This end electrode of an ion trap lets in electrons from a source behind it. Heights start 2 mm above the earthed flange; angles run counter-clockwise from X, seen from the trap.

- Trap surface: 7.8 + (√(100 + r²) − 10)/√2 mm below the trap's centre, which is at 28 mm.
- Axial opening: at most 1 l/s of helium.
- Quartz spacer: 48.46 mm outside, 43 mm bore, foot at 13.2 mm.
- Three earthed 3 mm studs at 27 mm radius, 60°, 180° and 300°, in 6.3 mm bushings that end at 4 mm and carry the cap.
- Source: 34 mm wide at height 0, ending in a 6 mm tube at 17.3 mm. Its 90° alumina cone, 19 to 16 mm across at 12.5 to 14 mm, centres in the cap.
- Copper strap with M2x4 screw: 135°, height 7.1 mm, radius 31 mm.
- Leads run outside a 63 mm circle.
- 75 N clamping, 250 °C vacuum bake, hand cleaning.
- 300 a year.

The source reaches 17.3 mm into this cap, yet its electrons should cross only a short hole. The back therefore has a 90° recess, 44 mm at the mouth, which also seats the source's alumina cone. Run to a point it would be 22 mm deep and break through, since the cap is 20.2 mm high on the axis. A 6 mm tip radius leaves 0.7 mm of steel. The 1.5 mm hole there has 1.8 mm² and, at 0.31 l/s per mm², would pass about 0.55 l/s of helium if it had no length. Its 0.7 mm of length turns back about three atoms in ten, which leaves about 0.38 l/s.

The cap is turned from 304, polished and chromium plated. Dome and spacer register are cut in one chucking, so they share an axis. The 48.5 mm register holds the quartz from outside, because heated steel then grows away from it.

At 62 mm across, 0.75 mm of steel remains outside the 6.5 mm bushing seats, though their chamfered mouths run into the rim's edge break. Holes of 4.8 mm clear the studs by 0.9 mm all round. The rim has an M2 hole for the strap and an M4 hole at 225°.

The part in build123d (millimetres):

```python
"""Entrance cap."""

from math import cos, radians, sin, sqrt
from build123d import *

EDGE = 0.4  # edge break on flange and end caps
M2 = 2
M4 = 4
HOLE_EDGE = 0.2
R0, Z0 = 10, 7.8
ELECTRODE_D = 62
CAP_T = 14.2
RIM_T = 4.6
REGISTER_D, REGISTER_DEPTH = 48.5, 1  # every electrode centres its spacer from outside, so that hot steel grows away from the quartz
REGISTER_BORE, REGISTER_FLAT_D, REGISTER_RISE = 40.7, 43.4, 0.07  # inside the seat the floor follows the turning tool's edge
SPACER_H = 13.5
CONE_D, CONE_TIP_R = 44, 6  # 90 degree recess in each cap
ENTRANCE_D = 1.5
TERMINAL_ANGLE, STRAP_ANGLE = 225, 135  # radial threads in the caps
TAP_HOLE_DEPTH = 7
STUDS = 3
STUD_R = 27
STUD_START = 60
STUD_HOLE_D = 4.8
BUSH_SEAT_D = 6.5
BUSH_SEAT_DEPTH = 4
BUSH_LEAD_IN = 0.5
WEB_T = RIM_T - 2 * REGISTER_DEPTH
CAP_TO_CENTRE = CAP_T - REGISTER_DEPTH + SPACER_H + WEB_T / 2


def polar(r, angle):
    return r * cos(radians(angle)), r * sin(radians(angle))


def radial(angle, r, z):
    """A place on a cylinder, its z pointing outward and its y upward."""
    return Location(Plane((*polar(r, angle), z), x_dir=(*polar(1, angle + 90), 0), z_dir=(*polar(1, angle), 0)))


def dome_z(r):
    """Height of a cap's dome over its back face."""
    return CAP_TO_CENTRE - Z0 - (sqrt(R0**2 + r**2) - R0) / sqrt(2)


DOME_R = sqrt((R0 + sqrt(2) * (dome_z(0) - CAP_T)) ** 2 - R0**2)
CONE_END = (CONE_TIP_R / sqrt(2), CONE_D / 2 - CONE_TIP_R / sqrt(2))
CONE_DEPTH = CONE_D / 2 - CONE_TIP_R * (sqrt(2) - 1)
STUD_XY = [polar(STUD_R, STUD_START + i * 360 / STUDS) for i in range(STUDS)]


def register():
    """The groove that seats a spacer, under a face on z = 0."""
    with BuildPart() as groove:
        with BuildSketch(Plane.XZ):
            Polygon((REGISTER_BORE / 2, 0), (REGISTER_BORE / 2, REGISTER_RISE - REGISTER_DEPTH), (REGISTER_FLAT_D / 2, -REGISTER_DEPTH),
                    (REGISTER_D / 2, -REGISTER_DEPTH), (REGISTER_D / 2, 0), align=None)
        revolve(axis=Axis.Z)
    return groove.part


def cap_blank():
    """What both end caps share; the back face lies on z = 0 and the dome points up."""
    r = ELECTRODE_D / 2
    dome = [(DOME_R * i / 12, dome_z(DOME_R * i / 12)) for i in range(13)]
    with BuildPart() as cap:
        with BuildSketch(Plane.XZ):
            with BuildLine():
                Spline(*dome)
                Polyline(dome[-1], (r - EDGE, CAP_T), (r, CAP_T - EDGE), (r, EDGE), (r - EDGE, 0), (CONE_D / 2, 0), CONE_END)
                RadiusArc(CONE_END, (0, CONE_DEPTH), -CONE_TIP_R)
                Line((0, CONE_DEPTH), dome[0])
            make_face()
        revolve(axis=Axis.Z)
        add(Pos(Z=CAP_T) * register(), mode=Mode.SUBTRACT)
        with Locations(Rot(X=180)), Locations(*STUD_XY):
            CounterBoreHole(STUD_HOLE_D / 2, BUSH_SEAT_D / 2, BUSH_SEAT_DEPTH)
    return cap.part


with BuildPart() as cap:
    add(cap_blank())
    Hole(ENTRANCE_D / 2)
    with Locations(Rot(X=180)), Locations(*STUD_XY):
        CounterSinkHole(BUSH_SEAT_D / 2, BUSH_SEAT_D / 2 + BUSH_LEAD_IN, BUSH_SEAT_DEPTH, 90)
    with Locations(radial(STRAP_ANGLE, ELECTRODE_D / 2, CAP_T / 2)):
        Hole(M2 / 2, TAP_HOLE_DEPTH)
    with Locations(radial(TERMINAL_ANGLE, ELECTRODE_D / 2, CAP_T / 2)):
        CounterSinkHole(M4 / 2, M4 / 2 + HOLE_EDGE, TAP_HOLE_DEPTH, 90)

result = cap.part
```
